The moving end of an upright energy chain has to be fixed to the side wall of a machine's ram. The datum is on that wall, at the level of the chain's lower end and in the plane of the chain's back. The chain is 100 mm wide and its middle is 60 mm out from the wall. Its end plate takes two M6 screws with nuts, 50 mm apart and 25 mm up. From there the chain rises, and it should not lean backward. The wall is 6 mm steel and can be tapped. A 64 mm cable hole in it is centred 60 mm behind and 63 mm below the datum. The chain's other run passes 118 mm behind. Chain and cables weigh about 100 N, and the ram moves at 15 m/min. 40 a year.

One right-angled bracket can both hold the chain's end and stand behind it. It is 4 mm DC01 sheet, laser-cut, folded once and powder-coated.

The leg behind the chain reaches 112 mm out from the wall, 2 mm past the chain's edge. It is 300 mm high, so the first stretch of chain has a flat back to lie against. The chain's weight pulls along the leg's height, its stiff direction.

The foot on the wall is 56 mm deep, which leaves 62 mm to the other run. Two M6 screws, 220 mm apart, hold it to threads in the wall. The bracket starts level with the chain's end, 31 mm above the rim of the cable hole, so cables can drop from the chain and turn in freely.

The model, in CadQuery:

```python
"""Chain hanger. Takes the Z chain's moving end; its origin is its lower corner on the ram's wall."""

import cadquery as cq

CLEAR = {3: 3.4, 4: 4.5, 5: 5.5, 6: 6.6, 8: 9, 10: 11, 12: 13.5, 16: 17.5}  # ISO 273 medium
CHAIN_BOLT = 25
Z_CHAIN_W = 100
Z_CHAIN_X = -190
RAM = (260, 260, 6, 12)
RAM_HALF = RAM[0] / 2
HANGER, HANGER_T, HANGER_BOLTS = (112, 56, 300), 4, [(36, 40), (36, 260)]


def chain_bolts(width):
    return [-(width / 2 - 25), width / 2 - 25]


wide, foot, high = HANGER
t = HANGER_T
r = 5

hanger = (
    cq.Workplane("XY")
    .moveTo(-wide, 0)
    .lineTo(-(r + t), 0)
    .tangentArcPoint((0, r + t), relative=False)
    .lineTo(0, foot)
    .lineTo(-t, foot)
    .lineTo(-t, r + t)
    .tangentArcPoint((-(r + t), t), relative=False)
    .lineTo(-wide, t)
    .close()
    .extrude(high)
)

ram_holes = cq.Workplane("YZ").pushPoints(HANGER_BOLTS).circle(CLEAR[6] / 2).extrude(-t)
chain_holes = (
    cq.Workplane("XZ")
    .pushPoints([(Z_CHAIN_X + RAM_HALF + x, CHAIN_BOLT) for x in chain_bolts(Z_CHAIN_W)])
    .circle(CLEAR[6] / 2)
    .extrude(-t)
)

result = hanger.cut(ram_holes).cut(chain_holes)
```
